This is the fixed half of a robotic finger's knuckle. Datum: axle centre, x along the axle, y to the finger's back, z to its tip.

- A pulley, 13.4 mm across and 2.8 wide, turns at the middle.
- Two bushes with 3.5 mm spigots, 1.3 long, have their shoulders at x ±2.9.
- Springs fill x 2.9 to 5.5 on each side. Their fixed legs reach 9 mm down and push back on a wall at y 4.1.
- The seat is at z -13, with a groove along y, 4.55 wide and at least 1.2 deep. An M2.5 screw on the centreline enters 4.3 to 4.8 mm.
- The moving link's tail, at z -6.5 behind the axle, stops here when straight; the link swings 90 degrees forward.
- A sheath end (2 mm nose, 2.8 mm body) leads the tendon on to a 6.1 mm radius: from below on fingers, from behind and 20 degrees upward on thumbs. One part serves both.
- Tendon pull: 180 N. Yearly need: 150.

With the finger bent square, the tendon loads the axle with 1.41 × 180 = 255 N. Half of that on a bush seat 3.5 mm across and 1.3 long is 28 MPa, which 7075 bears easily. I mill it from bar.

A 3 mm slot takes the pulley and leaves two cheeks of 1.4 mm; its floor at z -7.2 is 0.5 mm clear of the rim. Both bush seats are reamed in one pass, so they line up. Shoulders at z -6.55 catch the link's tail, and slots in the flanks, down to z -10.8, hold the spring legs.

Two 2 mm holes run tangent to the tendon's radius. The front one starts above a notched flange. The rear one starts on a back face sloped by 20 degrees, so it meets that face squarely and the sheath end's shoulder seats flat.

Below the 2 mm flange, a tenon 4.4 mm wide sits in the groove and stops the base from turning. The M2.5 thread runs right through to the slot.

The part in CadQuery (millimetres):

```python
"""Base fork."""

from math import cos, degrees, radians, sin, tan
import cadquery as cq

LEAD_IN = 0.3  # chamfer on bores and on the ends that enter them
DIGIT_W, DIGIT_D = 14, 16  # across the flanks; the round of back and front
SLOT_W = 3
INNER_W = 5.8
LEG_SLOT_W, LEG_WALL_Y = 3.2, 4.1  # flank slots for the springs' fixed legs
KNUCKLE_PITCH_R = 6.1
BUSH_SEAT_D = 3.5
BASE_D, BASE_H, FLANGE_T, FLANGE_BACK, FLANGE_CORNER = 18.4, 13, 2, 7.5, 3
BASE_CHEEK_R, BASE_TAPER, BASE_SLOT_Z, BASE_SHOULDER_Z, BASE_LEG_Z = 9, 20, -7.2, -4.3, -10.8
TENON_D = 8
TENON_W = 4.4
TENON_H = 1
FERRULE_NOSE_D = 2
FERRULE_NOTCH = 3.2
LINK_TAIL = 6.5

TAPER = radians(BASE_TAPER)
top, flange_top, half = BASE_CHEEK_R, FLANGE_T - BASE_H, DIGIT_W / 2
tangent = (top * cos(TAPER), -top * sin(TAPER))
heel = (tangent[0] + (flange_top - tangent[1]) * tan(TAPER), flange_top)

# cheeks, round about the axle
base = (
    cq.Workplane("YZ")
    .moveTo(-top, 0)
    .threePointArc((0, top), tangent)
    .lineTo(*heel)
    .lineTo(-top, flange_top)
    .close()
    .extrude(half, both=True)
    .intersect(cq.Workplane("XY").circle(BASE_D / 2).extrude(2 * top, both=True))
)

stop_z = -LINK_TAIL - 0.05
leg_y = LEG_WALL_Y - LEG_SLOT_W
flank = cq.Workplane("YZ", origin=(INNER_W / 2, 0, 0))
shoulder = (
    flank.polyline([
        (-top - 1, top + 1), (-top - 1, BASE_SHOULDER_Z), (leg_y, BASE_SHOULDER_Z),
        (leg_y, stop_z), (top + 1, stop_z), (top + 1, top + 1),
    ])
    .close()
    .extrude(DIGIT_D - INNER_W / 2)
)
# The slot in which a spring's fixed leg lies.
leg_slot = (
    flank.polyline([(leg_y, 0), (leg_y, BASE_LEG_Z), (LEG_WALL_Y, BASE_LEG_Z), (LEG_WALL_Y, 0)])
    .close()
    .extrude(DIGIT_D - INNER_W / 2)
    .edges("|X and <Z")
    .fillet(LEG_SLOT_W / 2 - 0.1)
)
for room in (shoulder, leg_slot):
    base = base.cut(room).cut(room.mirror("YZ"))

base = base.cut(
    cq.Workplane("XY", origin=(0, 0, BASE_SLOT_Z))
    .rect(SLOT_W, 2 * (top + 1))
    .extrude(top + 1 - BASE_SLOT_Z)
)

# bush seats, with a lead-in at each end
base = (
    base.cut(cq.Workplane("YZ").circle(BUSH_SEAT_D / 2).extrude(INNER_W / 2, both=True))
    .edges("%CIRCLE")
    .filter(lambda e: abs(e.radius() - BUSH_SEAT_D / 2) < 1e-3 and abs(abs(e.Center().x) - INNER_W / 2) < 1e-3)
    .chamfer(LEAD_IN)
)

# flange, notched for the sheath
front = -top
underside = cq.Workplane("XY", origin=(0, 0, -BASE_H))
flange = (
    underside.polyline([
        (-half, front + FLANGE_CORNER), (FLANGE_CORNER - half, front),
        (half - FLANGE_CORNER, front), (half, front + FLANGE_CORNER),
        (half, FLANGE_BACK - FLANGE_CORNER), (half - FLANGE_CORNER, FLANGE_BACK),
        (FLANGE_CORNER - half, FLANGE_BACK), (-half, FLANGE_BACK - FLANGE_CORNER),
    ])
    .close()
    .extrude(FLANGE_T)
    .intersect(underside.circle(BASE_D / 2).extrude(FLANGE_T))
    .cut(
        underside.center(0, -KNUCKLE_PITCH_R - 2)
        .slot2D(4 + FERRULE_NOTCH, FERRULE_NOTCH, 90)
        .extrude(FLANGE_T)
    )
)

# tenon that locates and clocks it
tenon = (
    underside.circle(TENON_D / 2)
    .extrude(-TENON_H)
    .intersect(underside.rect(TENON_W, TENON_D).extrude(-TENON_H))
)
base = base.union(flange).union(tenon)

# threads are plain, at the major diameter
screw_hole = (
    cq.Workplane("XY", origin=(0, 0, -BASE_H - TENON_H))
    .circle(2.5 / 2)
    .extrude(BASE_H + TENON_H + BASE_SLOT_Z)
)

# a finger's sheath comes from below, the thumb's from behind
front_seat = (
    cq.Workplane("XY", origin=(0, -KNUCKLE_PITCH_R, flange_top))
    .circle(FERRULE_NOSE_D / 2)
    .extrude(BASE_H - FLANGE_T + BASE_SLOT_Z)
)
side_plane = cq.Plane(
    origin=(0, tangent[0] - KNUCKLE_PITCH_R * sin(TAPER), tangent[1] - KNUCKLE_PITCH_R * cos(TAPER)),
    xDir=(1, 0, 0),
    normal=(0, -sin(TAPER), -cos(TAPER)),
)
nose_r = FERRULE_NOSE_D / 2
side_seat = (
    cq.Workplane(side_plane)
    .polyline([(0, 0), (nose_r, 0), (nose_r, 5), (0, 5 + nose_r / tan(radians(59)))])
    .close()
    .revolve(360, (0, 0), (0, 1))
)

result = base.cut(screw_hole).cut(front_seat).cut(side_seat)
```
